- Seat for the outer ring of a motor's front ball bearing, inside an aluminium end shield.
- Datum: open rear end, z = 0, positive toward the shaft end.
- Bearing: 62 mm across, 16 mm wide, from z = -0.2 to 15.8. Its outer ring may be touched between 55 and 60 mm diameter.
- End shield: bore 70 mm, 17.8 mm deep, closed by a shoulder.
- A plate screwed on from behind clamps the bearing's rear face.
- Loads: 1,210 N radial from a belt, steady in direction; 630 N forward thrust.
- The shield reaches 100 °C; the bearing's fit may open by 0.03 mm at most.
- 400 a year.

Between 20 and 100 °C an aluminium bore grows about 0.05 mm more than a 62 mm steel ring, and the bearing would come loose. A C45 insert grows with the bearing.

The same difference acts on the insert's outside: 70 × 11e-6 × 80 = 0.06 mm. It is therefore turned to 70.08 mm and shrunk in, which leaves about 0.02 mm of grip when hot.

Shrinking closes the bore, so that is turned 0.03 mm over, to 62.03 mm. As the grip fades at 100 °C, 0.02 to 0.03 mm of this opens again, which is just within the limit. The wall is 4 mm.

A lip 2 mm thick with a 55 mm bore stops the outer ring and stays off the bearing's seal. The shield's shoulder backs it up. Bore and outside are turned in one chucking to run true; a 1 mm chamfer leads the insert in.

The model, in build123d:

```python
"""Bearing insert. Steel seat of the locked bearing; z = 0 is its open end."""

from math import hypot
from build123d import *

INSERT_SHRINK = 0.08  # still tight with the flange at 100 C
LEAD_IN = 0.5
PRESS_LEAD_IN = 1
FRONT_BEARING, FRONT_BEARING_X = (30, 62, 16), -28  # 6206
CLAMP_GAP = 0.2  # the outer ring stands this proud, so that the retainer clamps it
FLANGE_BACK_X = FRONT_BEARING_X + CLAMP_GAP
INSERT_D, INSERT_LIP_D, INSERT_LIP_T = 70, 55, 2
INSERT_CLOSING = 0.03  # its bore is turned this much over, and closes as it is shrunk in
INSERT_X = FRONT_BEARING_X + FRONT_BEARING[2] + INSERT_LIP_T
INSERT_L = INSERT_X - FLANGE_BACK_X


def outline(corners, plane=Plane.XY):
    """A sketch through corners (x, y) or (x, y, radius)."""
    with BuildSketch(plane) as sketch:
        with BuildLine():
            Polyline([c[:2] for c in corners], close=True)
        make_face()
        for radius in sorted({c[2] for c in corners if len(c) > 2}):
            spots = [c for c in corners if c[2:] == (radius,)]
            fillet([v for v in sketch.vertices() if any(hypot(v.X - c[0], v.Y - c[1]) < 1e-4 for c in spots)], radius)
    return sketch.sketch


def half_section(corners):
    """A sketch to revolve about Z, through corners (radius, z)."""
    return outline(corners, Plane.XZ)


def step_up(d, z, way, chamfer=LEAD_IN):
    """The chamfered start of an outside diameter that runs from z toward way."""
    return [(d / 2 - chamfer, z), (d / 2, z + way * chamfer)]


def step_in(d, z, way, chamfer=LEAD_IN):
    """The chamfered mouth of a bore that runs from z toward way."""
    return [(d / 2 + chamfer, z), (d / 2, z + way * chamfer)]


INSERT_SEAT_D, INSERT_BORE_D = INSERT_D + INSERT_SHRINK, FRONT_BEARING[1] + INSERT_CLOSING
INSERT_BORE = [*step_in(INSERT_BORE_D, 0, 1), (INSERT_BORE_D / 2, INSERT_L - INSERT_LIP_T), (INSERT_LIP_D / 2, INSERT_L - INSERT_LIP_T),
               (INSERT_LIP_D / 2, INSERT_L)]

with BuildPart() as insert:
    revolve(half_section([*INSERT_BORE, *step_up(INSERT_SEAT_D, INSERT_L, -1, PRESS_LEAD_IN), (INSERT_SEAT_D / 2, 0)]), Axis.Z)

result = insert.part
```
